This is the end face of a vehicle's lift-off cover, holding the charging and service fittings. Positions (y, z) in mm: y from the centre line, right as seen from outside; z from the floor.

- It joins a cover 900 wide, its top at z = 255, with 20 mm bevels, and a sunk tray 404 wide at z = 235.
- Lower edge of cover and wall: z = 71, 1 above the safety edge on the chassis.
- Charging contacts at (0, 136): live area 84 x 76, block fixed by six M4 at y ±59, z -56, 0, 56.
- Scanner on the chassis at y = 156: 50 wide, top at z = 150, front flush with the wall. The cover is lifted off over it. It guards the vehicle's surroundings and needs a view of 108 degrees through the wall, from its axis 25 behind the outer face.
- Charging socket (-207, 162): mouth 90 x 44, M3 at ±66.
- Optical link (-173, 84): lens 55 x 17, M3 at ±35.
- Service port (-341, 170): fittings within 70 x 60, M3 at ±45.
- Lamps (±335, 92): two 23 mm lenses at ±18, M3 at ±41.
- 200 a year.

The scanner stays behind when the cover lifts, so its window must be open at the bottom: a slot 70 mm wide, up to z = 163, gives it 10 mm on each side and 13 above. From its axis the scanner then sees 2 x atan(35 / 25) = 108.9 degrees, just over the 108 it needs, so the slot must not become narrower.

The contacts are live and the wall is earthed. A window of 104 x 96 mm keeps 10 mm of air all round them. The other openings follow their fittings; the charging socket's has its corners cut off by 20 mm. The optical link sits so low that only 4 mm of sheet remains beneath its window, a strip to handle with care before welding and after it: no weld reaches it, so the cover must not be lifted by it or set down on it. As the strip is level with the rest of the lower edge, the cover is set down on two battens, one under each side, which keep the strip off the floor.

I use 2 mm DC01, laser-cut with dressed edges. Bevels are folded along the top and both upright edges, with small facets where they meet, to match the cover. Between the tray's sides the top bevel is left out, so the tray runs out openly. The wall is welded to cover and tray, then powder-coated.

The model, in CadQuery:

```python
"""Rear wall. y and z are the brief's; x points outward, and the outer face is at x = 700."""

import math
import cadquery as cq

BOTH = (-1, 1)  # left, right as seen from outside
CLEAR = {3: 3.4, 4: 4.5}  # clearance holes, ISO 273


def grid(xs, ys, at=(0, 0)):
    return [(at[0] + x, at[1] + y) for x in xs for y in ys]


def about(centre, half):
    return centre - half, centre + half


END, SIDE, DECK = 700, 450, 255
BEVEL = 20
SKIN = 2
WALL_TOP = DECK - BEVEL
DECK_SIDE = SIDE - BEVEL
WELD_GAP = 0.1
EDGE_TOP = 70
HEM = EDGE_TOP + 1  # the shell's lower edge
WELL_Y = 200
LAMPS = grid(about(0, 335), (92,))
LENSES = [p for at in LAMPS for p in grid(about(0, 18), (0,), at)]
LAMP_SCREWS = [p for at in LAMPS for p in grid(about(0, 41), (0,), at)]
SCANNER_Y = (0, 156)
SCANNER_WINDOW = (70, 163)
CHARGE_AT, CHARGE_WINDOW = (0, 136), (104, 96)
CHARGE_SCREWS = grid(about(0, 59), (-56, 0, 56), CHARGE_AT)
SOCKET_AT, SOCKET_WINDOW = (-207, 162), (120, 62)
SOCKET_SCREWS = grid(about(0, 66), (0,), SOCKET_AT)
LINK_AT, LINK_WINDOW = (-173, 84), (56, 18)
LINK_SCREWS = grid(about(0, 35), (0,), LINK_AT)
PORT_AT, PORT_WINDOW = (-341, 170), (78, 66)
PORT_SCREWS = grid(about(0, 45), (0,), PORT_AT)


def bent(points, t, radius=1):
    """Section of a sheet with one bend to the left: the outer face follows the points, the metal lies to their left; the inside radius is in thicknesses."""
    start, bend, end = [cq.Vector(*p) for p in points]
    a, b = (bend - start).normalized(), (end - bend).normalized()
    left_a, left_b = cq.Vector(-a.y, a.x), cq.Vector(-b.y, b.x)
    mitre = (left_a + left_b) * (1 / (1 + left_a.dot(left_b)))
    inner = bend + mitre * t
    return (
        cq.Sketch()
        .polygon([start, bend, end, end + left_b * t, inner, start + left_a * t, start])
        .vertices(cq.selectors.NearestToPointSelector(bend.toTuple()))
        .fillet((radius + 1) * t)
        .reset()
        .vertices(cq.selectors.NearestToPointSelector(inner.toTuple()))
        .fillet(radius * t)
        .reset()
    )


def opening(at, size):
    """A rectangular plug through the end face."""
    return cq.Workplane("YZ", origin=(END, *at)).rect(*size).extrude(-SKIN)


def end_wall():
    """The end face with its two top bevels, two corner bevels and the facets between them."""
    fold = WALL_TOP - 2 * SKIN  # the top folds and their reliefs start at fold
    reach = BEVEL - 1.1  # each bevel stops short of the hood by its weld
    bevel_end = DECK_SIDE - SKIN  # clear of the corner fold
    lean = math.atan(math.sqrt(0.5))
    facet_w, facet_h = 24, 22
    origin = (END - BEVEL / 2, SIDE - BEVEL / 2, WALL_TOP)
    corner = cq.Plane(origin, xDir=(1, 1, 0), normal=(1, -1, 0))
    facet = cq.Plane(origin, xDir=(-1, 1, 0), normal=(1, 1, 1))

    wall = (
        cq.Workplane("XY", origin=(0, 0, HEM))
        .placeSketch(bent([(END, 0), (END, DECK_SIDE), (END - reach, DECK_SIDE + reach)], SKIN))
        .extrude(fold - HEM)
    )
    wall = wall.union(
        cq.Workplane("XY", origin=(END - SKIN, 0, fold))
        .box(SKIN, WELL_Y + WELD_GAP, WALL_TOP - fold, centered=False)
    )
    wall = wall.union(
        cq.Workplane(corner)
        .placeSketch(bent([(0, fold - WALL_TOP), (0, 0), (-facet_h * math.sin(lean), facet_h * math.cos(lean))], SKIN))
        .extrude(facet_w / 2, both=True)
    )
    for s in BOTH:
        wall = wall.cut(
            cq.Workplane(facet)
            .polyline([(s * facet_w / 2, 1.5), (s * facet_w / 2, facet_h), (s * 0.5, facet_h)])
            .close()
            .extrude(-SKIN)
        )
    wall = wall.union(
        cq.Workplane("XZ", origin=(0, bevel_end, 0))
        .placeSketch(bent([(END, fold), (END, WALL_TOP), (END - reach, WALL_TOP + reach)], SKIN))
        .extrude(bevel_end - WELL_Y - SKIN - WELD_GAP)
    )
    return wall.union(wall.mirror("XZ"))


def scanner_window(y):
    """Open below, so that the shell drops over the scanner."""
    return opening((y, SCANNER_WINDOW[1] / 2), SCANNER_WINDOW).edges("|X").fillet(6)


def make_rear_wall():
    wall = end_wall().cut(scanner_window(SCANNER_Y[1]))
    for at, size in (
        (CHARGE_AT, CHARGE_WINDOW),
        (LINK_AT, LINK_WINDOW),
        (PORT_AT, PORT_WINDOW),
    ):
        wall = wall.cut(opening(at, size).edges("|X").fillet(2))
    wall = wall.cut(opening(SOCKET_AT, SOCKET_WINDOW).edges("|X").chamfer(20))

    for points, d in (
        (LENSES, 24),
        (CHARGE_SCREWS, CLEAR[4]),
        (LAMP_SCREWS + SOCKET_SCREWS + LINK_SCREWS + PORT_SCREWS, CLEAR[3]),
    ):
        wall = wall.cut(
            cq.Workplane("YZ", origin=(END, 0, 0)).pushPoints(points).circle(d / 2).extrude(-SKIN)
        )
    return wall


result = make_rear_wall()
```
